In a wire terminal, an M5 screw turns on the spot while a steel cage climbs it and squeezes the wire against a copper tail. This part lies between the screw's tip and the tail, passes on 3.2 kN at 2.5 N m, and protects the copper from the turning steel.

Take the tail's front face as 0 and the screw's axis as centre. The tail is 7.2 mm wide. Its front face has two hollows, left by the ridges that grip the wire: each is 1.7 mm along the tail, 6 mm across it and 0.3 mm deep, centred 1.7 mm to either side of the axis. The screw's tip has a pilot of 2.4 mm, tapering to 1.6 mm and 0.6 mm long, inside a flat shoulder 4 mm across, which must stand at 0.8 mm. The cage is 8 mm wide inside and 7.2 mm long, and slides forward past the part by 6.9 mm. Just beyond the cage's outer end, 3.8 to 5 mm from the axis, the housing has a slot, 7.5 mm wide, that runs forward. On the inner side the housing's wall stands 3.8 mm from the axis. Two terminals a device make 600,000 pieces a year.

The screw's shoulder bears on a ring between 2.6 and 4 mm across, only 7.3 mm²: 3,200 / 7.3 = 440 MPa. Copper would be ploughed up, so the part is steel strip, stamped, case-hardened and zinc-plated. Hardened, it also bridges the tail's two hollows, into which soft strip could sink.

It is 0.8 mm thick, which sets the shoulder at its height. A 2.6 mm hole centres the pilot, and as the pilot is only 0.6 mm long it never touches the copper. The plate is 7.2 mm wide, like the tail, and passes inside the 8 mm cage with 0.4 mm a side.

At the outer end it turns forward through 90 degrees, with an inner radius of 0.8 mm. This leg stands in the housing's slot just outside the cage. It keeps the plate under the screw while the cage slides past, and helps to stop it from turning with the screw. The hole stays well clear of the bend.

The model, in CadQuery:

```python
"""Pressure plate. Seats the screw's pilot and keeps it from digging into the tail.
X runs forward and Y outward: the tail's front face lies at X = 17.2, the screw's axis at Y = 31.7, Z = 0."""

import cadquery as cq

PLAY = 0.2
SCREW_Y = 31.7
CONTACT_T = 0.8
TAIL_X = 16.4
TAIL_W = 7.2
CAGE_L = 7.2
POCKET_IN = SCREW_Y - CAGE_L / 2 - PLAY
PLATE_T, PLATE_SEAT, PLATE_X, PLATE_Y = 0.8, 2.6, TAIL_X + CONTACT_T, POCKET_IN + 0.1
PLATE = [6.9, 1.2, 2.6]  # straight, middle radius of the bend, straight

rise, bend, run = PLATE
outer, inner = bend + PLATE_T / 2, bend - PLATE_T / 2

plate = (
    cq.Workplane("XY")
    .moveTo(PLATE_X, PLATE_Y)
    .vLine(rise)
    .tangentArcPoint((outer, outer), relative=True)
    .hLine(run)
    .vLine(-PLATE_T)
    .hLine(-run)
    .tangentArcPoint((-inner, -inner), relative=True)
    .vLine(-rise)
    .close()
    .extrude(TAIL_W / 2, both=True)
)

seat = (
    cq.Workplane("YZ", origin=(PLATE_X, SCREW_Y, 0))
    .circle(PLATE_SEAT / 2)
    .extrude(PLATE_T)
)

result = plate.cut(seat)
```
